Strengthens the open edge of an excavator bucket's side, outside the side plate. Two per bucket, 1,000 a year.

Origin: centre of the tube along the bucket's top; x and y in the plane of the side, in mm.
- Side plate: 6 mm steel, rounded to 25 mm radius about the origin. Its open edge runs from there to the cutting lip.
- Cutting lip: its inner face runs from (180, 175) to (152, 261). Its ends stand 10 mm beyond the side plates' outer faces.
- Bolt-on side cutters use three 12 mm holes, at (137, 204), (140, 159) and (98, 150), through side plate and bar.
- Up to 8.4 kN on the lip, possibly all at one corner. Abrasive soil and stones.

A stone under one corner of the lip loads a single 6 mm side plate, so the bar has to lead that load back to the top tube. It is a wedge: narrow and round at the tube, and widest at the lip, which it backs over nearly its full length.

At 10 mm thick it ends flush with the lip, so the bucket's side has no step to drag in the trench. Together with the side plate the edge is 16 mm thick.

S355 plate is laser-cut in one go, with the three 12 mm cutter holes. It welds well to the side plate. The bar's rounded end has a radius of 28 mm, against the side plate's 25, and its open edge stands out likewise. That small ledge takes a fillet weld along the mouth.

CAD program (CadQuery, mm):

```python
"""Side bar. The origin is the bucket's pivot on the arm; the brief's origin, the tube's centre, is at (70, 19) here."""

from math import asin, atan2, cos, degrees, radians, sin
import cadquery as cq

LUG_T = 10
BUCKET_TUBE = cq.Vector(70, 19)
BUCKET_TUBE_D = 50
BOWL = cq.Vector(181, 72)
BOWL_R = 103
LIP_ANGLE = 108
LIP_FROM = 95
LIP_TO = 185
CUTTER_HOLES = [(207, 223), (210, 178), (168, 169)]


def polar(length, angle):
    return cq.Vector(length * cos(radians(angle)), length * sin(radians(angle)))


def heading(a, b):
    return degrees(atan2(b.y - a.y, b.x - a.x))


def tangent(first, second):
    """The common tangent of two circles (centre, radius); radius 0 is a corner."""
    (a, ra), (b, rb) = first, second
    right = heading(a, b) - degrees(asin((rb - ra) / (b - a).Length)) - 90
    return a + polar(ra, right), b + polar(rb, right)


def on_lip(distance):
    """A point on the lip's inner face, so far from where the bowl's curve begins."""
    return BOWL + polar(BOWL_R, LIP_ANGLE - 90) + polar(distance, LIP_ANGLE)


tube_end = (BUCKET_TUBE, BUCKET_TUBE_D / 2 + 3)
start, lip_low = tangent(tube_end, (on_lip(LIP_FROM), 0))
lip_high, end = tangent((on_lip(LIP_TO - 2), 0), tube_end)

result = (
    cq.Workplane("XY")
    .moveTo(start.x, start.y)
    .lineTo(lip_low.x, lip_low.y)
    .lineTo(lip_high.x, lip_high.y)
    .lineTo(end.x, end.y)
    .tangentArcPoint((start.x, start.y), relative=False)
    .close()
    .pushPoints(CUTTER_HOLES)
    .circle(12 / 2)
    .extrude(LUG_T)
)
```
